This part closes the gear case of a robot's wheel arm and carries the outer end of the wheel's axle. Datum: the motor's axis, x toward the axle, z outboard, in mm. The case's rim lies at z 12.4. Its outline is a taut band round circles of radius 20.3 at x 53.6, 5.9 at the datum, 4.1 at (0, ±8.5), and 2.9 at three posts for 2.2 mm screws, at (21, ±17) and (74.9, 0); its wall is 1.7. The 5 mm axle runs in a sintered bush, 9 outside and 4 long, at z 8 to 12; its end reaches z 13.8. Two 2 mm gear pins at x 14 and 32 end at z 14.0. The gear at x 32 has a tip radius of 14.8 and turns up to z 12. A fixed wall stands at z 14.9; the arm swings 30° beside it and leans on it. A 60 N knock on the wheel, at z -10.5, is held by this bush and one at z -0.1. Left and right arms are mirror images. 2,000,000 a year.

The knock decides the bearing seat: 60 × 10.4 / 10.1 = 62 N at this bush. Glass-filled nylon, PA6-GF30, is stiff enough to keep the axle in line, and moulding gives plate, seats and boss in one piece. The shape is symmetrical about the x axis, so one tool serves both arms.

The plate is 1.6 mm thick. A boss 12.4 mm across reaches in to z 8 and grips the bush over its full length. A larger boss would soon touch the gear at x 32, which passes about 0.6 mm away.

The pins end level with the plate's outer face, so small pads outside, up to z 14.6, close their seats. A 7 mm pad on the pivot's axis has the same height. Together they take the rubbing and keep the plate itself off the wall. Two curved ribs, one on each side of the axle's end, fit inside the case and locate the cover. Three countersinks keep the screw heads flush.

CAD program (OpenSCAD, mm):

```openscad
// Gear cover.

$fn = 192;

THIN = 1.6;
DRAFT = 0.6;
TAPER = tan(DRAFT);
SMALL_CLEAR = 2.5;  // clearance for 2.2 thread-forming screws for plastics
SINK_D = 4.4;
LEAD_IN = 0.3;
PIN_D = 2;
PIN_PLAY = 0.05;
AXLE_D = 5;
WHEEL_STAGES = [[0.5, 12, 44], [0.6, 12, 48], [0.8, 11, 43]];  // module, pinion, wheel
function gear_at(k) = k == 0 ? 0 :
    let (s = WHEEL_STAGES[k - 1]) gear_at(k - 1) + s[0] * (s[1] + s[2]) / 2;
ARM = gear_at(3);
ARM_DEPTH = 12.4;
ARM_END_R = 20.3;
ARM_SCREWS = [[21, 17], [21, -17], [ARM + 21.3, 0]];
CAN_370_SCREWS = 17;
BUSH_5 = [5, 9, 4];  // bore, outside diameter, length

pins = [[gear_at(1), 0], [gear_at(2), 0]];
axle = [[ARM, 0]];
top = ARM_DEPTH + THIN;
boss_z = 8;
eps = 0.01;

module at(places) {
    for (p = places) translate(p) children();
}

// From z0 up to z1.
module slab(z0, z1) {
    translate([0, 0, z0]) linear_extrude(z1 - z0) children();
}

// A seat for a pin, bush or screw, with its lead-in at the mouth.
module seat(d, places, mouth, floor, lead = LEAD_IN) {
    inward = sign(floor - mouth);
    at(places) rotate_extrude() polygon([
        [0, mouth - inward * eps],
        [d / 2 + lead, mouth - inward * eps],
        [d / 2 + lead, mouth],
        [d / 2, mouth + inward * lead],
        [d / 2, floor],
        [0, floor]
    ]);
}

module countersinks(places, face, back) {
    seat(SMALL_CLEAR, places, face, back - eps, (SINK_D - SMALL_CLEAR) / 2);
}

module arm_outline(inset) {
    y = CAN_370_SCREWS / 2;
    hull() {
        circle(5.9 - inset);
        at([[0, -y], [0, y]]) circle(4.1 - inset);
        at(ARM_SCREWS) circle(2.9 - inset);
        at(axle) circle(ARM_END_R - inset);
    }
}

module bush_boss() {
    r = (BUSH_5[1] + 3.4) / 2;
    h = ARM_DEPTH - boss_z;
    at(axle) translate([0, 0, boss_z])
        cylinder(h = h + eps, r1 = r - h * TAPER, r2 = r + eps * TAPER);
}

module pilot_outline() {
    at(axle) intersection() {
        difference() {
            circle(d = 2 * ARM_END_R - 3.7);
            circle(d = 2 * ARM_END_R - 6.1);
        }
        translate([0, -30]) square([14, 60]);
    }
}

difference() {
    union() {
        slab(ARM_DEPTH, top) arm_outline(0.1);
        // thrust pad, and floors of the pins' seats
        slab(top - eps, top + 0.6) {
            circle(d = 7);
            at(pins) circle(d = 4.4);
        }
        slab(ARM_DEPTH - 0.2, ARM_DEPTH + eps) at(pins) circle(d = 4.4);
        bush_boss();
        slab(ARM_DEPTH - 1.5, ARM_DEPTH + eps) pilot_outline();  // pilot in the case
    }
    seat(BUSH_5[1] - 0.05, axle, boss_z, boss_z + BUSH_5[2]);
    slab(boss_z - eps, top + eps) at(axle) circle(d = AXLE_D + 0.6);
    seat(PIN_D + PIN_PLAY, pins, ARM_DEPTH - 0.2, top + 0.05, 0.2);
    countersinks(ARM_SCREWS, top, ARM_DEPTH);
}
```
